The robot's head is a hollow 100 mm cube, and this part makes its face, crown and chin. Datum is the cube's centre, y back, z up.

The cheeks and the back are a separate piece. Its cheeks have their outer faces at x = ±50 and its back panel at y = 50. It brings glue tabs 7 mm wide along all the edges that meet yours.

The chin sits on two foam tape pads, each 24 mm wide and 38 mm deep, centred at x = ±25, y = 7.5. The roof under them ends at y = −35, so the last 15 mm of chin hangs free in front. Children will draw on the face, so it should be smooth and unbroken. The head is the highest thing on a balancing machine; keep it to a few tens of grams. One a year.

I make all three faces from one strip of 0.5 mm card with two creases. The edges above and below the face are then folds, and the face itself has no joint.

The strip is 100 mm wide and covers the edges of both cheeks. The flat of the face is 98 mm high, because each crease takes 1 mm of the cube. Chin and crown run back 99 mm beyond their creases and finish flush with the back panel.

It has no tabs of its own. The other piece brings them on every shared edge, so a second set would only double the card.

Three faces weigh about 3 x 100 x 100 x 0.5 x 0.0008 = 12 g, which suits the top of a balancing machine. The chin is stiff enough to hang 15 mm past the roof, since the cheeks are glued along both its sides and stand on it as webs nearly 100 mm deep. The fold to the face keeps its front edge straight between them.

The part in CadQuery (millimetres):

```python
"""Head front. Chin, face and crown of the head in one strip, lying on the face.

The origin is the middle of the face's outer side, 50 mm in front of the cube's centre.
z runs back into the head, y runs up, and x runs toward the head's -x.
"""

import cadquery as cq

CARD = 0.5
FOLD = 0.5  # inside radius of a crease
CREASE = FOLD + CARD  # its outside radius
HEAD = 100
LOW = (True, True, False)

inside = (
    cq.Workplane("XY", origin=(0, 0, CARD))
    .box(HEAD, HEAD - 2 * CARD, HEAD - CARD, centered=LOW)
    .edges("|X and <Z")
    .fillet(FOLD)
)
face = (
    cq.Workplane("XY")
    .box(HEAD, HEAD, HEAD, centered=LOW)
    .edges("|X and <Z")
    .fillet(CREASE)
    .cut(inside)
)

result = face
```
